A carrier's front wheel hangs on a welded arm with two legs, and this is the forward one. Measured outward from the arm's hinge axis, it joins a 30 mm square hinge bar, whose face is at 15 mm, to an upright plate 76 mm wide at 323 mm. Both faces stand square to the leg. A plate on top ties it to the second leg as far as 285 mm. The wheel's load acts at 442 mm; over a threshold the leg's share of it is 460 N m of bending where the top plate ends. Road dirt and water reach it. The yearly need is 60.

The leg is a beam that must weld cleanly at both ends, so I use square tube, 30 x 30 x 3 mm, as high as the hinge bar. It is sawn to 308 mm, the distance between the two faces. Both cuts are square because both faces are.

The worst place is just outside the top plate, where the leg works alone. Its section modulus is about 2,480 mm³ with the corners rounded, so 460 N m gives 185 MPa. In S355 that leaves a factor of 1.9 against yield, which I want beside welds that are loaded at every bump. S235 would leave 1.3.

Welding closes both ends. One 5 mm hole through a side wall lets hot gas out while the last seam is made and the arm is coated. Left open, it would let road water stand up to 9.5 mm deep below it in the bare tube, so I have it filled with polyurethane sealant once the coated arm has cooled.

The model, in CadQuery:

```python
"""Front leg. Origin at its middle, 169 mm from the hinge axis; z runs outward along the leg, and x points forward."""

import cadquery as cq

WHEEL_X = 502
TUBE = 40
TUBE_WALL = 3
TUBE_R = 4
ARM_TUBE = 30
ARM_PIVOT_X = 60
KINGPIN_X = WHEEL_X - 77
CLEVIS_DEPTH = 42
LEG_RUN = KINGPIN_X - CLEVIS_DEPTH - ARM_PIVOT_X - ARM_TUBE / 2

VENT_D = 5


def box_tube(size, length, wall=TUBE_WALL, r=TUBE_R):
    bore = size - 2 * wall
    inside = cq.Workplane("XY").box(bore, bore, length).edges("|Z").fillet(r - wall)
    return cq.Workplane("XY").box(size, size, length).edges("|Z").fillet(r).cut(inside)


def make_leg(length):
    """30 x 30 x 3 tube, both ends sawn square, with a vent that is filled with sealant after coating."""
    vent = cq.Workplane("YZ", origin=(ARM_TUBE / 2, 0, 0)).circle(VENT_D / 2).extrude(-TUBE / 4)
    return box_tube(ARM_TUBE, length).cut(vent)


result = make_leg(LEG_RUN)
```
